The inner rings of a slide's thrust bearings are held on the screw by a nut that must not work loose.
- Shaft: M8 × 1 thread, from 2 to 9.5 mm beyond the bearing's face.
- It clamps a ring 11 mm across, whose face stands at 3.5 mm.
- Around it: a 16 mm round relief up to 4 mm, then four screw heads from 4 to 7 mm that leave 18.5 mm free between them. Further out is the 30 mm bore of the motor bracket, which goes on after the nut and comes off before the nut is undone.
- A coupling begins at 12 mm.
- The fitter tightens it along the shaft, before the coupling is on, and must be able to undo it.
- Thrust up to 1,070 N, reversing; up to 3,000 rpm in both directions.
- Yearly: 600.

Hexagon bar in C45 brings its own spanner flats. At 13 mm across flats the corners measure 15 mm: they turn inside the 16 mm relief, and a thin-walled socket fits between the screw heads.

The nut is 5 mm long and sits from 3.5 to 8.5 mm, wholly on the thread and 3.5 mm short of the coupling. Peak thrust on the thread gives about 1,070 / (π × 8 × 5 × 0.5) = 17 MPa in shear.

The thread and the clamping face are cut in one chucking, so the face is square to the thread and does not bend the shaft. That face is 12.6 mm across and covers the whole 11 mm ring.

Reversing thrust can loosen a plain nut. An M2.5 set screw through one flat locks it, and can be released again. But straight on the shaft's thread its steel point bruises the crests, and the nut can then jam on its way off. So a brass pad, 1.9 mm across and 1 mm thick, goes into the hole ahead of the screw; of the 2.5 mm wall that leaves the screw 1.5 mm of thread, about three turns. A screw 3 mm long then stands 1.5 mm out of the flat and sweeps a 16.2 mm circle, inside the 18.5 mm between the screw heads. Pad and screw go in once the nut is tight on the shaft; the screw comes out before the socket goes on to undo the nut.

The model, in CadQuery:

```python
"""Locknut. Clamping face at z = 0; the set screw goes through the flat at +y, onto a loose brass pad."""

import math
import cadquery as cq

LOCKNUT_FLATS, LOCKNUT_L, LOCKNUT_FACE, LOCKNUT_BEVEL = 13, 5, 12.6, 30
LOCK_SCREW_D = 2.5
LOCK_D = 8

face, reach = LOCKNUT_FACE / 2, LOCKNUT_FLATS * 0.6
bevel = (reach - face) * math.tan(math.radians(LOCKNUT_BEVEL))

turned = (
    cq.Workplane("XZ")
    .polyline([(0, 0), (face, 0), (reach, bevel), (reach, LOCKNUT_L - bevel), (face, LOCKNUT_L), (0, LOCKNUT_L)])
    .close()
    .revolve(360, (0, 0), (0, 1))
)

nut = (
    cq.Workplane("XY")
    .polygon(6, LOCKNUT_FLATS / math.cos(math.radians(30)))
    .extrude(LOCKNUT_L)
    .intersect(turned)
    .faces(">Z")
    .workplane(origin=(0, 0, LOCKNUT_L))
    .hole(LOCK_D)
    .faces("|Z")
    .edges(cq.selectors.RadiusNthSelector(0))
    .chamfer(0.2)
)

nut = nut.copyWorkplane(cq.Workplane("ZX", origin=(0, LOCKNUT_FLATS / 2, LOCKNUT_L / 2))).cskHole(
    LOCK_SCREW_D, LOCK_SCREW_D + 2 * 0.1, 90, depth=LOCKNUT_FLATS / 2
)

result = nut
```
